A generator set of 4 t, 4.5 t with a full tank, hangs from two of these parts, 300 a year, under a crane with a spreader beam. Each has to take 30 kN straight up: half the weight, 22 kN, and a margin for the crane's jerks. It is joined to a steel channel that lies across the set with its web on top: 242 mm wide outside, 140 mm deep and 8 mm thick, with inner bend radii of 12 mm and a slot of 180.4 × 20.4 mm through the web, long side across the channel's width. From the web's upper face, the roof line is 92 mm up and nothing may stand above it; the crane's shackle needs a 40 mm hole, and rain reaches the web, so the slot must be sealable.

The pull should not hang on a weld on top of the beam, so the eye comes up through the slot from below. It is one flat plate of 20 mm S235, laser cut. Its root is 224 mm wide and its neck 180 mm, so the shoulders bear against the underside of the web when the crane pulls.

The root reaches 100 mm below the web's upper face and fills the channel from leg to leg with 1 mm of play on each side. Welded to both legs, it is a diaphragm that keeps them from spreading. Its upper corners are cut off by 12 mm to clear the channel's bends. A weld all round the neck seals the slot.

The shop needs that play. The inside width of a channel folded from 8 mm plate can be out by 1 mm, so with 0.2 mm on each side many eyes would not go in. At 224 mm the root still has 0.5 mm on each side in a channel that is 1 mm too narrow. 20 mm plate can come up to 1 mm too thick, and a slot of 20.4 mm would stop it, so the channel's designer is asked to open the slot to 181.5 × 21.5 mm. The welds bridge these gaps, and the shoulders still bear on 9 mm at each end.

The 40 mm hole is centred 40 mm above the web, and the top ends at 85 mm, 7 mm below the roof line. The 25 mm of steel over the hole see 30,000 / (2 × 25 × 20) = 30 MPa in shear. Above the neck the plate tapers and its top is rounded.

CAD program (build123d, mm):

```python
"""Lifting eye. It comes up through the beam's web, sealed by a weld all round; its root is a diaphragm, welded to both legs."""

from build123d import *

POST_W = 250
POST_T = 4
BEAM_T = 8
BEAM_BEND = 12
EYE_L = 180
EYE_H = 85
EYE_T = 20
EYE_HOLE = 40
EYE_ROOT = 100
EYE_PLAY = 2  # of the root between the channel's legs, both sides together: a folded channel can be 1 too narrow
ADD, CUT = Mode.ADD, Mode.SUBTRACT
X, Y, Z = Vector(1, 0, 0), Vector(0, 1, 0), Vector(0, 0, 1)
WAY = {"X": X, "Y": Y, "Z": Z}


def both(half, middle=0):
    return (middle - half, middle + half)


def across(axis, at):
    return {"X": Plane.YZ.offset(at), "Y": Plane.XZ.offset(-at), "Z": Plane.XY.offset(at)}[axis]


def outline(plane, points):
    """A polygon; a third number rounds that corner."""
    with BuildSketch(plane) as sketch:
        Polygon(*[p[:2] for p in points], align=None)
        for u, v, radius in (p for p in points if len(p) == 3):
            fillet(sketch.vertices().sort_by_distance((u, v, 0))[0], radius)
    return sketch.sketch


def pull(sketch, axis, span, mode=ADD):
    extrude(sketch, amount=span[1] - span[0], dir=WAY[axis], mode=mode)


def prism(axis, span, points, mode=ADD):
    pull(outline(across(axis, span[0]), points), axis, span, mode)


def bosses(axis, span, d, centres=((0, 0),), bore=0, mode=ADD):
    with BuildSketch(across(axis, span[0])) as sketch:
        with Locations(*centres):
            Circle(d / 2)
            if bore:
                Circle(bore / 2, mode=CUT)
    pull(sketch.sketch, axis, span, mode)


def holes(axis, span, d, centres=((0, 0),)):
    bosses(axis, span, d, centres, mode=CUT)


def symmetric(half):
    return half + [(-u, *rest) for u, *rest in half[::-1]]


leg, snipe = POST_W / 2 - POST_T - BEAM_T - EYE_PLAY / 2, BEAM_BEND
with BuildPart() as part:
    prism("Y", both(EYE_T / 2), symmetric([(leg, -EYE_ROOT), (leg, -BEAM_T - snipe), (leg - snipe, -BEAM_T), (EYE_L / 2, -BEAM_T), (EYE_L / 2, 15), (30, EYE_H, 40)]))
    holes("Y", both(EYE_T / 2), EYE_HOLE, [(0, EYE_HOLE)])

result = part.part
```
